- A shelf inside a machine base. A 3.2 kg printer stands loose on its left half; a keyboard drawer runs over its right half.
- It rests on two side rails, 40 mm wide, whose centre lines are 1,160 mm apart. Each has two M4 threads, 320 mm apart from front to back.
- The drawer's two brackets stand on it, with M4 screws 73.7 mm left and 433.7 mm right of the middle. They lie 12 mm in front of the front rail screws and 188 mm behind them.
- Load: 200 N near the middle, with a hand on the open drawer, whose front then stands 263 mm in front of the shelf. It should sag less than 1 mm.
- It is slid in from the side, between the rails, and then lowered. The side skins are 1,200 mm apart.
- Five a year, indoors.

A flat 1.9 mm sheet cannot span the 1,120 mm between the rails: its second moment of area is only about 230 mm⁴. Folding the front and rear edges down to 40 mm raises that to about 66,000 mm⁴. Then 200 N in the middle gives 200 x 1,120³ / (48 x 210,000 x 66,000) = 0.4 mm, if both folds share it.

With a hand on the open drawer they do not. The front fold then carries 200 x 663 / 400 = 332 N on half the section, and sags 332 x 1,120³ / (48 x 210,000 x 33,000) = 1.4 mm. So plain folds in 1.9 mm sheet miss the 1 mm by 0.4 mm. The rear bracket screws also pull up on the sheet between the folds, with about 145 N each, and at 1.9 mm they bend it by some 3 mm.

The sheet is therefore 3 mm thick, and the lower edge of each fold turns in by 20 mm under the shelf. That gives about 198,000 mm⁴. On half of it the front fold sags 332 x 1,120³ / (48 x 210,000 x 99,000) = 0.5 mm, and the sheet between the folds bends up by about 3 x (1.9 / 3)³ = 0.8 mm. Both stay under 1 mm. The drawer stands 1.1 mm higher than on 1.9 mm sheet, and still clears the frame above it by 3.9 mm.

The folds are 1,110 mm long and stop 5 mm short of each rail, while the flat top runs on to 1,190 mm and lies on the rails. It is 400 mm deep.

Galvanised sheet is laser-cut and folded, and needs no paint inside the base. The four rail holes are 5.5 mm for M4 screws, which takes up the weld distortion of the frame. Four 5.4 mm holes take press-in M4 nuts for the drawer's brackets, since the underside is hard to reach once the shelf is in.

The part in build123d (millimetres):

```python
"""Printer shelf."""

from build123d import *

def pair(v):
    return (-v, v)


def grid(xs, ys):
    return [(x, y) for x in xs for y in ys]


CLEARANCE = {2.5: 2.9, 3: 3.4, 4: 4.5, 5: 5.5, 6: 6.6, 8: 9}  # ISO 273 medium
CLINCH = {3: (4.2, 6.3, 1.5), 4: (5.4, 7.9, 2)}  # self-clinching nuts: hole, body, height
SHEET = 3
WIDTH = 1200
TUBE = 40
LEG_X = (WIDTH - TUBE) / 2
RAIL_X = WIDTH - 2 * TUBE
DRAWER_BAY = (-60, 420)
DRAWER_X = sum(DRAWER_BAY) / 2
DRAWER_W = 450
SLIDE_T = 12.7
SLIDE_Y = -552
SLIDE_HOLES = (50, 250)  # back from the slide's front end
SLIDE_FOOT_HOLE = 16
SHELF_SIZE, SHELF_Y, SHELF_LIP = (1190, 400), -330, 40
SHELF_TURN = 20  # the lower edge of each fold turns in so far under the shelf
SHELF_ROW = (SHELF_Y - 160, SHELF_Y + 160)
WAYS = {"+X": (1, 0, 0), "-X": (-1, 0, 0), "+Y": (0, 1, 0), "-Y": (0, -1, 0), "+Z": (0, 0, 1), "-Z": (0, 0, -1)}
DOWN = (Align.CENTER, Align.CENTER, Align.MAX)
CUT = Mode.SUBTRACT
CENTRE = [(0, 0)]


def on(face, level, spots=CENTRE):
    """Places on a face that looks the given way; a spot lists the two other coordinates in x, y, z order."""
    k = "XYZ".index(face[1])
    across = {"+X": "+Y", "-X": "-Y", "+Y": "-X"}.get(face, "+X")
    return [Location(Plane((*spot[:k], level, *spot[k:]), WAYS[across], WAYS[face])) for spot in spots]


def span(size, centre=0):
    return (centre - size / 2, centre + size / 2)


def block(x, y, z, r=0, along="Z", mode=Mode.ADD):
    """A block between limits, with its edges along one axis rounded."""
    limits = [x, y, z]
    low, high = limits.pop("XYZ".index(along))
    with BuildSketch(Plane(on("+" + along, low, [[sum(v) / 2 for v in limits]])[0])) as outline:
        Rectangle(*[v[1] - v[0] for v in limits])
        if r:
            fillet(outline.vertices(), r)
    extrude(outline.sketch, amount=high - low, dir=WAYS["+" + along], mode=mode)


def drill(places, d, depth):
    with Locations(*places):
        Cylinder(d / 2, depth, align=DOWN, mode=CUT)


def clear(places, m, depth):
    drill(places, CLEARANCE[m], depth)


def clinch_hole(places, m, depth):
    drill(places, CLINCH[m][0], depth)


def flange(side, edge, limits, height, turn, t, r=None):
    """Folds a flange up from a sheet that lies on z = 0, and turns its free edge in over the sheet; its outside stands at edge."""
    r = r or t
    bend = r + t
    out = WAYS[side]
    along = "Y" if side[1] == "X" else "X"
    origin = (edge, limits[0], 0) if along == "Y" else (limits[0], edge, 0)
    with BuildSketch(Plane(origin, out, (out[1], -out[0], 0))) as section:
        with BuildLine():
            CenterArc((-bend, bend), bend, -90, 90)
            Line((0, bend), (0, height - bend))
            CenterArc((-bend, height - bend), bend, 0, 90)
            Polyline((-bend, height), (-turn, height), (-turn, height - t), (-bend, height - t))
            CenterArc((-bend, height - bend), r, 0, 90)
            Line((-t, height - bend), (-t, bend))
            CenterArc((-bend, bend), r, -90, 90)
            Line((-bend, 0), (-bend, t))
        make_face()
    extrude(section.sketch, amount=limits[1] - limits[0], dir=WAYS["+" + along])


def slide_feet():
    """Where the drawer's two brackets stand on the shelf."""
    out = DRAWER_W / 2 + SLIDE_T + SLIDE_FOOT_HOLE
    return grid(span(2 * out, DRAWER_X), [SLIDE_Y + v for v in SLIDE_HOLES])


def shelf(nuts):
    """Lies on its top face, so that y is mirrored; y = 0 is the middle of the machine base, 330 mm behind the shelf's own."""
    y = span(SHELF_SIZE[1], -SHELF_Y)
    block(span(SHELF_SIZE[0]), (y[0] + 2 * SHEET, y[1] - 2 * SHEET), (0, SHEET))
    for side, edge in zip(("-Y", "+Y"), y):
        flange(side, edge, span(RAIL_X - 10), SHELF_LIP, SHELF_TURN, SHEET)
    clear(on("+Z", SHEET, grid(pair(LEG_X), [-v for v in SHELF_ROW])), 5, SHEET)
    clinch_hole(on("+Z", SHEET, [(x, -y) for x, y in nuts]), 4, SHEET)


with BuildPart() as sheet:
    shelf(slide_feet())

result = sheet.part
```
